The steel counterweight of a welding arm, 113 mm in diameter and 314 mm long, needs a smooth cover that hands can push against. Two round end pieces of 170 mm diameter are screwed to the weight. Each has a spigot of 160.5 mm to centre the cover, and their shoulders stand 324.2 mm apart.

Measured from the drum's axis and mid-length, two 32 mm rods enter from the front, 62 mm to each side and 20 mm below the axis, and end inside. The drum slides along them. An M8 clamp lever and an M8 stop screw come up from directly below, also 62 mm to each side. The cover's own weight is welcome as ballast. Sixty are needed yearly.

Nothing here carries more than a hand, so I look for the simplest piece that closes the gap. That is a length of 6061 tube, 170 mm outside with a 4 mm wall, sawn a little long and then faced to 324 mm, +0/-0.2 mm, since a saw alone can be off by more than the gap. It has the end pieces' diameter and is held between their shoulders with 0.2 to 0.4 mm to spare, so it needs no screws of its own. It adds 1.8 kg of ballast.

The 162 mm bore is 1.5 mm wider than the spigots. The bore can therefore stay as extruded, slightly out of round, without turning. In return the cover can sit 0.75 mm off centre and stand that much proud of the end pieces. A hand would catch on a sharp end there, so both outer edges have a 1 mm chamfer, turned when the ends are faced.

Two 38 mm holes in the front wall pass the rods with 3 mm all round. Holes of 33 mm would leave only 0.5 mm, which is too little: the cover drops 0.75 mm on the spigots, so it would land on the rods and scrape along them. The 3 mm also allow for the slight turn that the cover has about the lever, and the rods guide the weight alone. The rear wall stays whole because the rods end inside. Two 9 mm holes below let the lever and the stop screw through.

The part in build123d (millimetres):

```python
"""Drum shell."""

from math import radians, tan
from build123d import *

ROD_D = 32
ROD_Y = 62
DRUM_UP = 20
DRUM_R = 85
DRUM_WALL = 4
WEIGHT_HALF = 157
THREAD = {3: (0.5, 3.4, 5.5, 6.5), 4: (0.7, 4.5, 7, 8), 5: (0.8, 5.5, 8.5, 10), 6: (1, 6.6, 10, 11), 8: (1.25, 9, 13, 15), 10: (1.5, 11, 16, 18), 12: (1.75, 13.5, 18, 20)}
X, Y, Z = Vector(1, 0, 0), Vector(0, 1, 0), Vector(0, 0, 1)
CUT = Mode.SUBTRACT


def figure(plane, *corners):
    """A polygon; a third number rounds that corner."""
    with BuildSketch() as sketch:
        Polygon(*[c[:2] for c in corners], align=None)
        for u, v, r in (c for c in corners if len(c) == 3):
            fillet(sketch.vertices().sort_by_distance((u, v, 0))[0], r)
    return plane * sketch.sketch


def turned(axis, *corners):
    """Revolves a half section of (radius, place along the axis)."""
    plane = Plane((0, 0, 0), x_dir=Y if axis == X else X, z_dir=(Y if axis == X else X).cross(axis))
    revolve(figure(plane, *corners), Axis((0, 0, 0), axis))


def hole(points, along, d, depth, kind="drill", blind=False, sink=0, pitch=0):
    """Holes from points on a face. A blind one that is tapped or reamed has its drilled pilot beyond; a seat has a lead-in."""
    r, sink = d / 2, d + 1 if kind == "seat" else sink
    side = [(sink / 2, 0), (r, sink / 2 - r)] if sink else [(r, 0)]
    pilot, past = ((d - pitch) / 2, 2 * pitch) if kind == "tap" else (r - 0.1, 0.6) if kind == "ream" else (r, 0)
    floor = [(pilot, depth)] * bool(past) + [(pilot, depth + past)] * bool(past) + [(0, depth + past + pilot * tan(radians(31)))] if blind else [(0, depth)]
    tool = Solid.revolve(figure(Plane.XZ, (0, 0), *side, (r, depth), *floor).face(), 360, Axis.Z)
    add([Plane(p, z_dir=along) * tool for p in points], mode=CUT)


def cleared(points, along, m, depth, sunk=False):
    hole(points, along, THREAD[m][1], depth, sink=2.24 * m if sunk else 0)


with BuildPart() as part:
    bore, r, end = DRUM_R - DRUM_WALL, DRUM_R, WEIGHT_HALF + 5
    turned(Y, (bore, -end), (r - 1, -end), (r, 1 - end), (r, end - 1), (r - 1, end), (bore, end))  # chamfered where hands push
    hole([(DRUM_R, y, -DRUM_UP) for y in (-ROD_Y, ROD_Y)], -X, ROD_D + 6, 16, "flat")  # clears the rods when the cover drops on its spigots
    cleared([(0, y, -DRUM_R) for y in (-ROD_Y, ROD_Y)], Z, 8, DRUM_WALL + 1)

result = part.part
```
